We need a lid for the round recess on top of a robot's inner arm, over the sixteen screws that hold the arm to its reducer. Take the recess floor and its axis as datum.

The bore is 92 mm. At its foot runs a groove 0.8 mm deep, from the floor up to 2 mm. The M4 screw heads stand on a 77 mm circle and are 4 mm high.

The lid's top must carry on the arm's crowned surface. Along the arm that surface lies 17 mm above the floor at 45 mm toward the elbow, 18.2 mm at 5 mm toward the rear and 16 mm at 40 mm toward the rear. Across the arm its radius is 240 mm.

No loads but vibration and a hand leaning on it. Fitters open it now and then with a screwdriver, and it must survive that. Dry halls, 1,500 a year.

The lid has a crowned top, no load to speak of and must open without damage, so it is moulded in PC-ABS and snaps in. No screw shows on the lid.

The roof is 2.5 mm thick and the skirt 2 mm, with 0.15 mm play to the bore all round. Three fingers, each 5 mm wide between two slits 11 mm high, carry barbs that stand 0.4 mm over the bore's radius and spring into the groove. From crest to root a finger is 9.6 mm long, so the strain on entry is 1.5 × 2 × 0.4 / 9.6² = 1.3 %, which PC-ABS takes repeatedly. A solid skirt would have to shrink as a whole ring.

At the rear, away from the fingers, a notch 6 mm wide and 3 mm deep cuts through the skirt, so a blade can reach under the roof and lever. The tool parts at the barbs' crest, so they need no slides. The walls have 1° of draft.

The model, in build123d:

```python
"""Shoulder cap, drawn at its height in the robot: the recess floor lies at z = 213, its axis is z, and the elbow is toward -x."""

import math
from build123d import *

DRAFT, MOULD_DRAFT = 1.5, 1  # degrees, in dies and in moulds
COVER_WALL = 2.5
SHOULDER_R = 62
ARM_SKIRT = 170
ARM_CROWN = [(-285, 221), (-225, 222.8), (-165, 225), (-105, 227.5), (-45, 230), (5, 231.2), (40, 229), (70, 223.5)]  # x, z
ARM_CROWN_R = 240
SHOULDER_CAP_D, SHOULDER_CAP_FLOOR, SHOULDER_CAP_SKIRT = 92, 213, 2
CAP_PLAY = 0.15
CAP_BARB = 0.4
CAP_CREST = 1.4
CAP_NOTCH = (6, 3)  # width and depth of the notch at its rear, for a screwdriver
CAP_FINGERS, CAP_FINGER, CAP_SLIT = (60, 180, 300), (5, 11), 1.6  # angles; width and length


def tan(degrees):
    return math.tan(math.radians(degrees))


def polar(radius, degrees, centre=(0, 0)):
    return (centre[0] + radius * math.cos(math.radians(degrees)), centre[1] + radius * math.sin(math.radians(degrees)))


def turned(profile):
    """A solid of revolution about z from (radius, z) corners."""
    return Solid.revolve(Face(Wire.make_polygon([(r, 0, z) for r, z in profile])), 360, Axis.Z)


def block(x0, x1, y0, y1, z0, z1):
    return Solid.make_box(x1 - x0, y1 - y0, z1 - z0, Plane((x0, y0, z0)))


def stadium(a, b, radius, z):
    """The outline round the line from a to b."""
    heading = math.degrees(math.atan2(b[1] - a[1], b[0] - a[0]))
    p = [(*polar(radius, heading + turn, end), z) for end, turns in ((b, (-90, 0, 90)), (a, (90, 180, 270))) for turn in turns]
    return Wire([Edge.make_three_point_arc(*p[:3]), Edge.make_line(p[2], p[3]), Edge.make_three_point_arc(*p[3:]), Edge.make_line(p[5], p[0])])


def post(a, b, radius, tip, root, draft=DRAFT):
    """A drafted boss, round or long, of that radius at its tip."""
    wide = radius + abs(tip - root) * tan(draft)
    if a == b:
        return turned([(0, tip), (radius, tip), (wide, root), (0, root)]).moved(Location(a))
    return Solid.make_loft([stadium(a, b, wide, root), stadium(a, b, radius, tip)], ruled=True)


def rounded(width, height, radius, z, centre=(0, 0)):
    outline = Face.make_rect(width, height, Plane((*centre, z)))
    return outline.fillet_2d(radius, outline.vertices()).outer_wire()


def crowned(ridge, radius, half, floor):
    """All that lies under a crowned roof along the ridge's (x, z) points."""
    sag = radius - math.sqrt(radius ** 2 - half ** 2)
    sections = []
    for x, z in ridge:
        corners = [(x, half, z - sag), (x, half, floor), (x, -half, floor), (x, -half, z - sag)]
        sections.append(Wire([Edge.make_three_point_arc(corners[3], (x, 0, z), corners[0]), *map(Edge.make_line, corners, corners[1:])]))
    return Solid.make_loft(sections)


def arm_crown(wall):
    return crowned([(x, z - wall) for x, z in ARM_CROWN], ARM_CROWN_R, SHOULDER_R + 8, ARM_SKIRT - 10)


CAP_R = SHOULDER_CAP_D / 2 - CAP_PLAY


def cap_plug(foot, wall):
    """A drafted plug on the (radius, height) corners of its foot, which ends so far under the arm's crown."""
    (radius, start), rise = foot[-1], 25
    corners = [(0, 0), *foot, (radius - (rise - start) * tan(MOULD_DRAFT), rise), (0, rise)]
    return turned([(r, SHOULDER_CAP_FLOOR + z) for r, z in corners]) & arm_crown(wall)


def cap_outside():
    """The shoulder cap before it is hollowed, with a lead-in and its three barbs."""
    crest, root = SHOULDER_CAP_D / 2 + CAP_BARB, CAP_R - 1
    barb = turned([(r, SHOULDER_CAP_FLOOR + z) for r, z in ((root, 0), (CAP_R, 0), (crest, CAP_CREST), (root, CAP_CREST + crest - root))])
    half = (CAP_FINGER[0] + CAP_SLIT) / 2
    with BuildPart() as outside:
        add(cap_plug([(CAP_R - 0.3, 0), (CAP_R, CAP_CREST)], 0))
        for angle in CAP_FINGERS:
            add(barb & block(0, SHOULDER_CAP_D, -half, half, ARM_SKIRT, 240).rotate(Axis.Z, angle))
    return outside.part


def cap_notch():
    """A blade goes in here and levers under the cap's roof."""
    (width, depth), top = CAP_NOTCH, SHOULDER_CAP_FLOOR + 25
    rows = [(SHOULDER_CAP_FLOOR, 2 * (top - SHOULDER_CAP_FLOOR) * tan(MOULD_DRAFT)), (top, 0)]
    return Solid.make_loft([rounded(2 * depth + grow, width + grow, 1 + grow / 2, z, (CAP_R, 0)) for z, grow in rows], ruled=True)


with BuildPart() as cap:
    add(cap_outside())
    add(cap_plug([(CAP_R - SHOULDER_CAP_SKIRT, 0)], COVER_WALL), mode=Mode.SUBTRACT)
    for angle in CAP_FINGERS:
        for y in (-(CAP_FINGER[0] + CAP_SLIT) / 2, (CAP_FINGER[0] + CAP_SLIT) / 2):
            slit = post((CAP_R - 5, y), (CAP_R + 3, y), CAP_SLIT / 2, SHOULDER_CAP_FLOOR + CAP_FINGER[1], SHOULDER_CAP_FLOOR, MOULD_DRAFT)
            add(slit.rotate(Axis.Z, angle), mode=Mode.SUBTRACT)
    add(cap_notch(), mode=Mode.SUBTRACT)

result = cap.part
```
